Two of these hold the root of each drone arm, a 30 mm carbon tube, between two hub plates whose inner faces lie 20 mm above and below the tube's axis. M3 screws come through both plates, 20 mm either side of the axis. At the inner position an upright M5 bolt also passes through the tube on its centreline. The tube must slide in along its axis after the plates are closed, and then be gripped from above through a 7 mm hole in the upper plate, 29.2 mm to one side of the axis.

The rotor lifts up to 110 N at 702 mm from the hub's centre, and the two positions are at 118 and 190 mm, so the outer one sees about 0.9 kN. One piece should serve both positions. Expect rain and spray chemicals, and a need for 3,600 a year.

A slit ring does both jobs: it stands as a 40 mm pillar between the plates and grips the tube. It has one constant section, so it is milled from flat 6061-T6 bar, 10 mm thick along the arm, and anodised against spray.

A 1 mm slit runs out through an ear on one side. An M3 screw at 29.2 mm passes a 3.4 mm hole in the upper half and threads into the lower, so it can be driven from above. The opposite side is notched to a wall of about 5 mm, so that it bends there when the screw closes the slit.

Four blind M3 holes, 9 mm deep, take the plate screws. They lie 20 mm out, clear of the 15 mm bore radius. The M5 hole is 5.1 mm, close enough to stop the tube turning, and every clamp has it so that one piece fits both positions. A 0.5 mm lead-in helps the tube enter.

CAD program (CadQuery, mm):

```python
"""Root clamp."""

import cadquery as cq

SIDES = (1, -1)
PITCH = {3: 0.5}
CLEAR = {3: 3.4}
CLOSE = {5: 5.1}  # for the screws that clock an arm: its motor stands upright within 0.9 degrees
LEAD_IN = 0.5
TUBE_D = 30
HUB_GAP = 40  # between the plates
CLAMP_T, CLAMP_HALF, CLAMP_SCREW_Y = 10, 24, 20
PINCH_Y, PINCH_END, PINCH_TOP, PINCH_BOTTOM = 29.2, 33, 5, -8
SLIT = 1


def drill(points, z, d, depth):
    """Round cutters from height z; a negative depth goes down."""
    return cq.Workplane("XY", origin=(0, 0, z)).pushPoints(points).circle(d / 2).extrude(depth)


# (y, z, corner radius)
CLAMP_SECTION = [(-CLAMP_HALF, -HUB_GAP / 2, 1), (CLAMP_HALF, -HUB_GAP / 2, 1), (CLAMP_HALF, PINCH_BOTTOM, 2.2), (PINCH_END, PINCH_BOTTOM, 1),
                 (PINCH_END, PINCH_TOP, 1), (CLAMP_HALF, PINCH_TOP, 2.2), (CLAMP_HALF, HUB_GAP / 2, 1), (-CLAMP_HALF, HUB_GAP / 2, 1),
                 (-CLAMP_HALF, 8, 2), (-19, 0, 6), (-CLAMP_HALF, -8, 2)]

piece = (
    cq.Workplane("YZ", origin=(-CLAMP_T / 2, 0, 0))
    .polyline([(y, z) for y, z, _ in CLAMP_SECTION])
    .close()
    .extrude(CLAMP_T)
)
for y, z, radius in CLAMP_SECTION:
    piece = piece.edges(cq.selectors.NearestToPointSelector((0, y, z))).fillet(radius)

# tube bore with its lead-in
piece = piece.cut(
    cq.Workplane(obj=cq.Solid.makeCylinder(TUBE_D / 2, CLAMP_T, cq.Vector(-CLAMP_T / 2, 0, 0), cq.Vector(1, 0, 0)))
)
piece = piece.cut(
    cq.Workplane(obj=cq.Solid.makeCone(TUBE_D / 2 + LEAD_IN, TUBE_D / 2, LEAD_IN, cq.Vector(CLAMP_T / 2, 0, 0), cq.Vector(-1, 0, 0)))
)

# pinch screw: clearance above the slit, tapped below
piece = piece.cut(drill([(0, PINCH_Y)], PINCH_TOP, CLEAR[3], -PINCH_TOP))
piece = piece.cut(drill([(0, PINCH_Y)], -SLIT / 2, 3, PINCH_BOTTOM))

# plate screws: a close hole in the middle, blind tapped holes on either side
screws = [(0, sy * CLAMP_SCREW_Y) for sy in SIDES]
for s in SIDES:
    piece = piece.cut(drill([(0, 0)], s * HUB_GAP / 2, CLOSE[5], -s * 8))
    piece = piece.cut(drill(screws, s * HUB_GAP / 2, 3, -s * 9))
    piece = piece.cut(drill(screws, s * HUB_GAP / 2, 3 - PITCH[3], -s * (9 + 3 * PITCH[3])))

# slit
piece = piece.cut(cq.Workplane("XY").box(2 * CLAMP_T, PINCH_END, SLIT, centered=(True, False, True)))

result = piece
```
